Eight uprights per robot, so 160 a year, stand between two horizontal plates 117 mm apart and hold the skin that wraps round the base. Heights count from the lower plate's top, depths from the skin's flat inside face. Both plates have holes for M4 screws 14 mm deep from that face. The skin has 4.5 mm holes at 7 mm, and at four uprights also at 110 mm. Those four carry a panel on their inner side, 20 mm from the skin, with 4.5 mm holes at 32 mm and 82 mm. The deck group above weighs about 5 kg, shared by all eight. The place is dry and indoors.

The load is trivial: 5 kg over eight posts is 6 N each. What matters is flat faces at the right distance and enough metal for threads. A 20 mm square bar of 6061 gives both, since one face meets the skin and the opposite one the panel. It is sawn to 117 mm, drilled and tapped.

All threads are M4. Those in the ends and for the panel are 10 mm deep. The skin's are 8 mm, with core holes that stop 10.1 mm in. The end thread begins 12 mm from the skin's face, so 1.9 mm of metal stays between the two holes where they cross near each end.

Every post gets the full hole pattern, including the four that carry no panel, so there is one piece to make and stock. The panel's holes are not symmetrical about mid-height, so the post has a top and a bottom.

The model, in CadQuery:

```python
"""Post. The face toward the skin lies on y = 0."""

import cadquery as cq

PITCHES = {3: 0.5, 4: 0.7, 5: 0.8, 6: 1.0}  # ISO 261 coarse
BAND_Z = 160
DECK_Z = 284
MID_T = 3
TOP_T = 4
MID_Z, TOP_Z = BAND_Z + MID_T, DECK_Z - TOP_T
POST = 20
POST_H = TOP_Z - MID_Z
POST_END, POST_INSET, POST_SIGN = 7, 14, (32, 82)  # distance of the skin's screws from each end, depth of the end screws, heights of the panel's screws
BAND_SCREW_Z = (MID_Z + POST_END, TOP_Z - POST_END)


def tap(places, d, depth, run_out=3):
    """A thread, and so many pitches of core hole under it."""
    pitch = PITCHES[d]
    return places.cboreHole(d - pitch, d, depth, depth + run_out * pitch)


POST_THREAD, POST_BAND_THREAD = 10, 8
POST_BAND_SCREWS, POST_SIGN_SCREWS = [(0, z - MID_Z) for z in BAND_SCREW_Z], [(0, z) for z in POST_SIGN]

post = cq.Workplane("XY", origin=(0, -POST, 0)).box(POST, POST, POST_H, centered=(True, False, False))
for end in ("<Z", ">Z"):
    post = tap(post.faces(end).workplane(origin=(0, -POST_INSET, 0)).pushPoints([(0, 0)]), 4, POST_THREAD)
post = tap(post.faces("<Y").workplane(origin=(0, 0, 0)).pushPoints(POST_SIGN_SCREWS), 4, POST_THREAD)
post = tap(post.faces(">Y").workplane(origin=(0, 0, 0)).pushPoints(POST_BAND_SCREWS), 4, POST_BAND_THREAD)

result = post
```
